- A position lamp at the tip of a drone's arm needs a green lens that is seen from ahead and from the sides.
- Datum: the front face of the lamp's board, a disc of 30 with three white LEDs. They need 3 of height within a circle of 20. The board is fixed to the lens and has no other support.
- The cover's front wall has its inner face 7.3 ahead of the datum. Its bore is 22.4, and the rim round it ends at 12.5. The cover closes round the lens in two halves.
- The lens must not come out forward, and must keep out rain.
- Behind the wall there is room for 32 across.
- Sunlight, heat from the LEDs, cleaning by hand.
- 200 a year.

At 200 a year a mould for a clear part doesn't pay, so I turn the lens from green acrylic rod and polish its front and the floor of its hollow. Acrylic stands sunlight well, and the coloured rod filters the white LEDs.

The body is 22 across, with 0.2 of glue all round in the bore; the glue is the seal. Behind the wall it steps out to a flange of 26. The step lies 7.1 from the board, 0.2 behind the wall, so the lens cannot leave forward even if the glue lets go.

The back is hollowed to 22 across and 4.1 deep, which clears the LEDs. The remaining ring, 2 wide, is the face to which the board is bonded.

The lens is 19 long and stands 6.5 out of the rim. A radius of 4 rounds its front edge. With a polished side it would hardly be seen from the sides: light that enters by the flat floor of the hollow runs within 42 degrees of the axis, so it meets the side at 48 degrees or more from square, and acrylic reflects all light beyond 42. So the side and the rounded edge are sanded matt with 400 grit where they stand out of the rim, and scatter light sideways.

The model, in CadQuery:

```python
"""Green lens. Z is its axis and points forward; the front face of the lamp's board lies at z = 65."""

import cadquery as cq

WALL = 2.7
POD_NOSE = [(30, -28, 28, -37, 37, 4), (57, -27, 27, -35, 35, 4), (68, -23, 23, -29, 29, 3.4), (75, -17, 17, -19, 19, 2.6)]
LENS_D = 22
LENS_X = 84
LENS_ROUND = 4
LAMP_BOARD_X = 63.4
BOARD_T = 1.6


def turned(*profile):
    """A solid of revolution about Z from (diameter, z) corners."""
    return (
        cq.Workplane("XZ")
        .polyline([(d / 2, z) for d, z in profile])
        .close()
        .revolve(360, (0, 0), (0, 1))
    )


LENS_FOOT, LENS_STEP = LAMP_BOARD_X + BOARD_T, POD_NOSE[-1][0] - WALL - 0.2
LENS_PROFILE = [(0, LENS_STEP - 3), (LENS_D, LENS_STEP - 3), (LENS_D, LENS_FOOT), (LENS_D + 4, LENS_FOOT), (LENS_D + 4, LENS_STEP), (LENS_D, LENS_STEP), (LENS_D, LENS_X), (0, LENS_X)]

result = turned(*LENS_PROFILE).faces(">Z").edges().fillet(LENS_ROUND)
```
